A user with wet hands joins a garden hose to a pressure washer with this part, which must turn freely on the inlet tube and pull the hose end against a washer. The tube is 20 mm in diameter and ends in a collar 24 mm across and 3 mm thick; from the collar's end face outward comes a 25.4 x 3 mm rubber washer with three tabs reaching 27.8 mm, then the hose's male 3/4-11.5 thread, 27 mm across. The part can be slipped on from the tube's other end. Tap pressure is up to 8 bar, it stands outdoors, and 20,000 are made a year.

Eight bar on the 25.4 mm washer pulls with 0.8 MPa × 507 mm² = 405 N. On the ring where the shoulder meets the collar, 20.4 to 24 mm, that is only 3.2 MPa, so glass-filled nylon is ample and feels warmer than brass.

The shoulder is 3 mm thick, with a 20.4 mm hole that turns freely on the tube. Next comes a 24.6 mm room for the collar, then a 27.4 mm recess. The washer's tabs are slightly wider than the recess, so the washer stays in when the hose comes off. The hose thread takes the last 9.5 mm, a little over four turns.

The recess is wider than the thread, so a plain core could not be drawn out past it. I mould the nut with a plain bore, then cut the recess and tap the thread, which runs out into it. Outside it is 36 mm across and 20 mm long, with six finger flutes.

The model, in CadQuery:

```python
"""Hand nut."""

import cadquery as cq

GARDEN_THREAD = (26.99, 2.209)


def revolved(outside):
    """A round piece from its outside, as (diameter, z) points."""
    (_, low), (_, high) = outside[0], outside[-1]
    points = [(d / 2, z) for d, z in [*outside, (0, high), (0, low)]]
    return cq.Workplane("XZ").polyline(points).close().revolve(360, (0, 0, 0), (0, 1, 0))


def fluted(outside, flutes, flute_d, depth):
    """A knob with finger flutes, open toward -z."""
    height = outside[-1][1] + 1
    flute = cq.Solid.makeCone(flute_d / 2 + 0.6, flute_d / 2, height, pnt=cq.Vector(0, 0, -1))
    cutters = (
        cq.Workplane("XY")
        .polarArray(max(outside)[0] / 2 + flute_d / 2 - depth, 0, 360, flutes)
        .eachpoint(lambda loc: flute.moved(loc), combine=False)
    )
    return revolved(outside).cut(cutters)


RECESS_D, RECESS = 27.4, (6, 10.5)  # the washer lies here, and the thread runs out into it
HAND_NUT_BORE = [
    (20.4, 0),
    (20.4, 3),
    (24.6, 3),
    (24.65, RECESS[0]),
    *[(RECESS_D, z) for z in RECESS],
    (GARDEN_THREAD[0], RECESS[1]),
    (GARDEN_THREAD[0], 20),
]

nut = fluted([(30, 0), (35, 4), (36, 20)], 6, 14, 2.2).cut(revolved(HAND_NUT_BORE))

result = nut
```
